A towel hangs on this straight rail. Lengths are from the swivel axis.

- Knuckle: 20 mm across, with a 14.1 mm socket for the rail that starts 3 mm out. The joint is brazed, which softens cold-worked metal nearby.
- On the axis, a 12 mm bush seat and, from 4.35 mm above the rail's centre line, a 14.6 mm well must stay clear.
- A steel stud, 11.2 mm across and 55 mm long, is brazed inside the root to carry it there.
- End cap: its head covers the last 2 mm, up to 393 mm; its plug is 10.7 mm across and 6 mm long.
- Load: 20 N at the tip with little sag; 50 N without lasting bend.
- No more than 0.3 kg. Bright chrome, wet.
- 40,000 a year.

Solid 14 mm brass would weigh 0.51 kg, so the rail is tube: 14 mm outside with a 1.5 mm wall, 388 mm long and 0.20 kg. Under 20 N at the tip it bends about 2.9 mm. Hard-drawn C260 is stock, is sawn to length, and takes polish and chrome.

The raw bore of drawn tube varies too much for a braze gap, so the root is reamed to 11.3 mm over 56 mm. That leaves 0.05 mm a side round the stud. Where the reaming ends, the wall is 1.35 mm and the stud no longer helps: 50 N at 334 mm over 155 mm³ gives 108 MPa, which hard tube bears easily.

The root end is cut away round the bush seat and the well. That is done together with the knuckle after brazing, so the surfaces run through without a step.

The model, in FreeCAD:

```python
"""Arm. Z runs outward from its root end, which lies 3 mm out from the swivel axis; +Y is up, towards the well."""

import FreeCAD as App
import Part
from FreeCAD import Vector

REACH = 445  # wall to tip
PIVOT = 52  # wall to the swivel axis
ARM_PITCH = 52
EDGE = 0.2  # broken edges
HUB_H = 27.5
SLIDE_T = 1  # slide ring between the fixed hub and the knuckle
KNUCKLE_Z, KNUCKLE_H = HUB_H / 2 + SLIDE_T, 21
ARM_AT = ARM_PITCH / 2 - KNUCKLE_Z
ARM_D = 14
ARM_WALL, ARM_FLOOR = 1.5, 3  # hard-drawn tube, brazed right through the knuckle's wall
STUD_SEAT_D, STUD_SEAT_L = 11.3, 56  # reamed H7 in the tube's root, wider than any raw bore
END_CAP_H = 2
ARM_L = REACH - PIVOT - ARM_FLOOR - END_CAP_H
BUSH_D = 12
WELL_D, WELL_H = 14.6, 5.4


def pivot_bore():
    """The bush's seat and the springs' well, cut through knuckle, arm and stud once they are brazed."""
    up = Vector(0, 1, 0)
    knuckle = Vector(0, -ARM_AT, -ARM_FLOOR)
    bush_seat = Part.makeCylinder(BUSH_D / 2, KNUCKLE_H, knuckle, up)
    well = Part.makeCylinder(WELL_D / 2, WELL_H, knuckle + up * (KNUCKLE_H - WELL_H), up)
    return bush_seat.fuse(well)


tube = Part.makeCylinder(ARM_D / 2, ARM_L).cut(Part.makeCylinder(ARM_D / 2 - ARM_WALL, ARM_L))
stud_seat = Part.makeCylinder(STUD_SEAT_D / 2, STUD_SEAT_L)
seat_chamfer = Part.makeCone(STUD_SEAT_D / 2 + EDGE, STUD_SEAT_D / 2, EDGE)
arm = tube.cut(stud_seat).cut(seat_chamfer).cut(pivot_bore())

result = arm
Part.show(result)
```
